Measured rearward from the joint with the housing, a 129 mm cross with arms 84 mm wide, which has a 120 mm bore and four M5 threads at (37, 56.3) and each quarter turn, this shield must hold everything at a servo motor's rear end. A sealed 20 x 47 x 14 bearing, 6204-2RZ, starts at -5 and floats against a shim and wave spring 2 mm deep together; its outer ring must not creep. Round it sits a brake magnet, 110 mm outside, 54 bore, rear face at 10, on three M4 screws at radius 50.5 and 30, 150 and 300 degrees. The 16 mm shaft tail passes through to an encoder, whose plate needs two M3 threads, left and right, at radius 28.5 and depth 18. The encoder's cover, 67 mm bore, seats at 16 with four M4 on the diagonals at radius 42.5. IP65; brake dust must stay out of the encoder; 10,000 a year.

The nested bearing and brake call for a boss inside a drum, a shape for die casting in A380. Turning finishes the fits.

The boss is 53.7 mm outside and 47 inside. It centres the magnet and holds the bearing, with an O-ring groove that grips the floating ring against creep and leaves 2.2 mm of wall. The brake seats on a turned face at depth 10, under a 4 mm roof. Its screw holes and the cover's run through from outside into the case, so IP65 needs bonded sealing washers under the brake screws and a sealing coat on the cover screws' threads. The bearing's seals and the O-ring round it hold back the brake dust; the hole for the tail is 16.6 mm, a gap of 0.3 mm all round that hinders what gets past them. The two M3 threads for the encoder's plate also run through to the brake, so their screws need the sealing coat too.

Behind the roof, a platform at 16 seals the cover, and a 66.9 mm register and two bosses rise to 18. A 119.97 mm spigot with an O-ring groove enters the housing. The M5 heads sit in slots 5 mm behind the joint that open into the corner notches.

The model, in FreeCAD:

```python
"""Rear shield. z runs rearward and is 124 (HOUSING_Z) at the joint, so a depth in the brief is z - 124. Seen from behind, x is to the right and y up."""

import FreeCAD as App
import Part
from FreeCAD import Vector
from math import cos, radians, sin, sqrt, tan

STOCK = 0.5  # on cast faces that are machined
LEAD = 0.5  # lead-in chamfers
NOSE = 0.4  # inside corners of turned shoulders
CAST_R = 0.8  # inside corners of castings
SPIGOT_PLAY = 0.03
CLEAR = {2: 2.2, 3: 3.4, 4: 4.5, 5: 5.5}
GLAND_DEPTH = 1.15
GLAND_WIDTH = 2
TIE_X = 37
TIE_Y = 56.3
TIE_SEAT_D = 9.5
SPIGOT_L, SPIGOT_WALL = 5, 2.8
POCKET_X, POCKET_Y, POCKET_W, POCKET_R = 61.3, (-29.5, 39), 2.8, 1.2  # cored in the joint face
BODY, ARM, NOTCH_R, ARM_R, HOUSING_Z = 129, 84, 9, 2, 124
TOP = BODY / 2
STATOR_D = 120
TAIL_SHOULDER_D = 16
REAR_Z = 134
REAR_SEAT_Z = 129
REAR_BEARING, REAR_BEARING_Z = (20, 47, 14), 119  # 6204
SHIM_T = 0.3
WAVE_H = 1.7
WAVE_Z = REAR_BEARING_Z + REAR_BEARING[2] + SHIM_T
BEARING_GLAND_Z = 125  # an O-ring keeps the floating ring from creeping
BOSS_D, BOSS_PLAY = 54, 0.3
TAIL_HOLE = TAIL_SHOULDER_D + 0.6  # a gap seal in front of the encoder
DRUM_IN, DRUM_OUT, DRUM_Z, POCKET_Z = 56.4, 59, 138, 130.5
PLATFORM_R, PLATFORM_Z, REGISTER_D, REGISTER_PLAY, REGISTER_Z = 39.5, 140, 67, 0.1, 142
EAR_CIRCLE_R = 42.5
EAR_R = 4.8
BRAKE_CIRCLE_R = 50.5
BRAKE_SCREW_ANGLES = (30, 150, 300)  # the brake goes on in one way only, with its leads on top
LEAF_OUT = 24.5
LEAF_TAB_W = 7
LEAF_OUTER_R = 28.5


def polar(r, angle):
    return r * cos(radians(angle)), r * sin(radians(angle))


def turned_by(point, angle):
    x, y, *corner = point
    c, s = polar(1, angle)
    return (x * c - y * s, x * s + y * c, *corner)


def lean(depth, draft):
    return depth * tan(radians(draft))


TIES = [turned_by((TIE_X, TIE_Y), a) for a in range(0, 360, 90)]
EARS = [polar(EAR_CIRCLE_R, a) for a in range(45, 360, 90)]
BRAKE_SCREWS = [polar(BRAKE_CIRCLE_R, a) for a in BRAKE_SCREW_ANGLES]
LEAF_OUTER = [(LEAF_OUTER_R, 0), (-LEAF_OUTER_R, 0)]


def four_times(shape):
    """Copies of a shape, a quarter turn apart."""
    return [shape.rotated(Vector(0, 0, 0), Vector(0, 0, 1), a) for a in range(0, 360, 90)]


def outline(points, z=0, up=Vector(0, 1, 0)):
    """A closed wire through points; a third number rounds that corner."""
    corners = [Vector(p[0], 0, z) + up * p[1] for p in points]
    spans = []
    for i, point in enumerate(points):
        corner = corners[i]
        if len(point) == 2:
            spans.append((corner,))
            continue
        radius = point[2]
        before = (corners[i - 1] - corner).normalize()
        after = (corners[(i + 1) % len(corners)] - corner).normalize()
        half = before.getAngle(after) / 2
        setback = radius / tan(half)
        middle = corner + (before + after).normalize() * (radius / sin(half) - radius)
        spans.append((corner + before * setback, middle, corner + after * setback))
    edges = []
    for i, span in enumerate(spans):
        edges.append(Part.LineSegment(spans[i - 1][-1], span[0]).toShape())
        if len(span) == 3:
            edges.append(Part.Arc(*span).toShape())
    return Part.Wire(edges)


def revolved(*points):
    """A round feature from its half section."""
    face = Part.Face(outline(points, up=Vector(0, 0, 1)))
    return face.revolve(Vector(0, 0, 0), Vector(0, 0, 1), 360)


def band(inner, outer, z0, z1):
    return revolved((inner, z0), (outer, z0), (outer, z1), (inner, z1))


def pocket_section(reach, low, high, radius, z):
    """A pocket's wire, from the centres of its corner rounds; reach is the distance of the inner two from the axis."""
    a = Vector(sqrt(reach**2 - low**2), low, 0)
    b = Vector(POCKET_X - POCKET_R, low, 0)
    c = Vector(POCKET_X - POCKET_R, high, 0)
    d = Vector(sqrt(reach**2 - high**2), high, 0)
    down, right, up = Vector(0, -1, 0), Vector(1, 0, 0), Vector(0, 1, 0)
    rounds = []
    for centre, n0, n1 in ((a, a * (-1 / reach), down), (b, down, right), (c, right, up), (d, up, d * (-1 / reach))):
        rounds.append((centre + n0 * radius, centre + (n0 + n1).normalize() * radius, centre + n1 * radius))
    edges = []
    for i, points in enumerate(rounds):
        edges.append(Part.Arc(*points).toShape())
        if i < 3:
            edges.append(Part.LineSegment(points[2], rounds[i + 1][0]).toShape())
    middle = (a + d).normalize() * (reach - radius)
    edges.append(Part.Arc(rounds[3][2], middle, rounds[0][0]).toShape())
    wire = Part.Wire(edges)
    wire.translate(Vector(0, 0, z))
    return wire


def joint_pockets(spigot, mouth_z, floor_z):
    """Two pockets between the spigot and the rim, which the housing's end covers."""
    r = spigot + 0.8
    start = sqrt(r**2 - (POCKET_X - POCKET_W) ** 2)
    less = lean(abs(floor_z - mouth_z), 3.5)
    pockets = []
    for low, high in ((POCKET_Y[0], -start), (start, POCKET_Y[1])):
        centres = (r + POCKET_R, low + POCKET_R, high - POCKET_R)
        mouth = pocket_section(*centres, POCKET_R, mouth_z)
        floor = pocket_section(*centres, POCKET_R - less, floor_z)
        pocket = Part.makeLoft([mouth, floor], True, True)
        pockets.append(pocket.makeFillet(0.5, [e for e in pocket.Edges if abs(e.CenterOfMass.z - floor_z) < 0.01]))
    return pockets


def body_outline(less):
    """The cross of the housing; this shield is drawn without the housing's grooves."""
    top, side = TOP - less, ARM / 2 - less
    arm = [(top, -side, ARM_R - less), (top, side, ARM_R - less), (side, side, NOTCH_R + less)]
    return [turned_by(p, turn) for turn in range(0, 360, 90) for p in arm]


REAR_SPIGOT_R = (STATOR_D - SPIGOT_PLAY) / 2
REAR_GLAND_Z = HOUSING_Z - 1.5 - GLAND_WIDTH
WAVE_FLOOR_Z = WAVE_Z + WAVE_H
BOSS_R = (BOSS_D - BOSS_PLAY) / 2
REGISTER_R = (REGISTER_D - REGISTER_PLAY) / 2
REAR_SPIGOT_CUT = [(REAR_SPIGOT_R - 2 * LEAD, HOUSING_Z - SPIGOT_L - LEAD), (REAR_SPIGOT_R, HOUSING_Z - SPIGOT_L + LEAD), (REAR_SPIGOT_R, HOUSING_Z, NOSE), (BODY * 0.62, HOUSING_Z)]
REAR_SEAT_CUT = [
    (REAR_BEARING[1] / 2 + 2 * LEAD, REAR_BEARING_Z - LEAD), (REAR_BEARING[1] / 2, REAR_BEARING_Z + LEAD),
    (REAR_BEARING[1] / 2, WAVE_FLOOR_Z, NOSE), (TAIL_HOLE / 2 + LEAD, WAVE_FLOOR_Z), (TAIL_HOLE / 2, WAVE_FLOOR_Z + LEAD), (TAIL_HOLE / 2, DRUM_Z + LEAD),
]
BRAKE_SEAT_CUT = [(BOSS_R - 2 * LEAD, REAR_BEARING_Z - LEAD), (BOSS_R, REAR_BEARING_Z + LEAD), (BOSS_R, REAR_Z), (DRUM_IN - 0.8, REAR_Z)]
REGISTER_CUT = [(LEAF_OUT - 1, REGISTER_Z), (REGISTER_R - LEAD, REGISTER_Z), (REGISTER_R, REGISTER_Z - LEAD), (REGISTER_R, PLATFORM_Z, NOSE), (EAR_CIRCLE_R + EAR_R + 2, PLATFORM_Z)]


def screw_seats(width, z):
    """They open into the corner notches."""
    r, x0, x1 = width / 2, TIE_X, TIE_X + TIE_SEAT_D
    low, high = TIE_Y - r, TIE_Y + r
    slot = Part.Wire([
        Part.LineSegment(Vector(x0, low, z), Vector(x1, low, z)).toShape(),
        Part.Arc(Vector(x1, low, z), Vector(x1 + r, TIE_Y, z), Vector(x1, high, z)).toShape(),
        Part.LineSegment(Vector(x1, high, z), Vector(x0, high, z)).toShape(),
        Part.Arc(Vector(x0, high, z), Vector(x0 - r, TIE_Y, z), Vector(x0, low, z)).toShape(),
    ])
    return four_times(slot)


def rear_shield_casting():
    spigot_z, rim, seat = HOUSING_Z - SPIGOT_L, STATOR_D / 2 - SPIGOT_WALL, REAR_BEARING[1] / 2 - 0.3
    pockets = joint_pockets(STATOR_D / 2, HOUSING_Z - STOCK, POCKET_Z)
    joint_z = HOUSING_Z - STOCK
    body = Part.makeLoft([outline(body_outline(0), joint_z), outline(body_outline(lean(REAR_Z - joint_z, 1.5)), REAR_Z)], True, True)
    # Spigot, drum, platform and register
    drum = revolved(
        (0, spigot_z), (STATOR_D / 2 + 0.3, spigot_z), (STATOR_D / 2 + STOCK, HOUSING_Z - STOCK), (DRUM_OUT + 2, REAR_Z),
        (DRUM_OUT + 0.3, REAR_Z, 1), (DRUM_OUT, DRUM_Z, 1.5), (PLATFORM_R + 0.3, DRUM_Z, 0.5), (PLATFORM_R, PLATFORM_Z + STOCK),
        (REGISTER_R + 0.6, PLATFORM_Z + STOCK, CAST_R), (REGISTER_R + 0.3, REGISTER_Z + STOCK), (REGISTER_R - 2.2, REGISTER_Z + STOCK),
        (REGISTER_R - 2.6, DRUM_Z, 1), (0, DRUM_Z))
    casting = body.fuse(drum)
    for places, r, top in ((EARS, EAR_R + 0.2, PLATFORM_Z + STOCK), (LEAF_OUTER, LEAF_TAB_W / 2 + 0.3, REGISTER_Z + STOCK)):
        height = top - DRUM_Z
        for x, y in places:
            casting = casting.fuse(Part.makeCone(r, r - lean(height, 4), height, Vector(x, y, DRUM_Z)))
    casting = casting.removeSplitter()
    # Room for the brake round the bearing boss, and the cored seat
    casting = casting.cut(revolved(
        (BOSS_R + 0.3, spigot_z), (BOSS_R + 0.95, REAR_Z - STOCK, CAST_R), (DRUM_IN, REAR_Z - STOCK, CAST_R), (rim, spigot_z)))
    casting = casting.cut(revolved(
        (0, spigot_z), (seat, spigot_z), (seat - 0.65, WAVE_FLOOR_Z - STOCK, CAST_R), (TAIL_HOLE / 2 - 0.3, WAVE_FLOOR_Z - STOCK),
        (TAIL_HOLE / 2 - 0.6, DRUM_Z), (0, DRUM_Z)))
    for pocket in pockets:
        for core in four_times(pocket):
            casting = casting.cut(core)
    seat_z, width = REAR_SEAT_Z + STOCK, TIE_SEAT_D - STOCK
    for mouth, floor in zip(screw_seats(width, REAR_Z), screw_seats(width - 2 * lean(REAR_Z - seat_z, 4.5), seat_z)):
        casting = casting.cut(Part.makeLoft([floor, mouth], True, True))
    return casting.removeSplitter()


shield = rear_shield_casting()
for cut in (REAR_SPIGOT_CUT, BRAKE_SEAT_CUT):
    shield = shield.cut(revolved(*cut, (cut[-1][0], cut[0][1])))
shield = shield.cut(revolved(*REAR_SEAT_CUT, (0, REAR_SEAT_CUT[-1][1]), (0, REAR_SEAT_CUT[0][1])))
shield = shield.cut(revolved(*REGISTER_CUT, (REGISTER_CUT[-1][0], REGISTER_Z + 1), (REGISTER_CUT[0][0], REGISTER_Z + 1)))
shield = shield.cut(band(REAR_SPIGOT_R - GLAND_DEPTH, STATOR_D / 2, REAR_GLAND_Z, REAR_GLAND_Z + GLAND_WIDTH))
shield = shield.cut(band(0, REAR_BEARING[1] / 2 + GLAND_DEPTH, BEARING_GLAND_Z, BEARING_GLAND_Z + GLAND_WIDTH))
for slot in screw_seats(TIE_SEAT_D, REAR_SEAT_Z):
    shield = shield.cut(Part.Face(slot).extrude(Vector(0, 0, REAR_Z - REAR_SEAT_Z)))
for d, places in ((CLEAR[5], TIES), (CLEAR[4], BRAKE_SCREWS), (4, EARS), (3, LEAF_OUTER)):
    for x, y in places:
        shield = shield.cut(Part.makeCylinder(d / 2, REGISTER_Z - HOUSING_Z, Vector(x, y, HOUSING_Z)))

result = shield.removeSplitter()
Part.show(result)
```
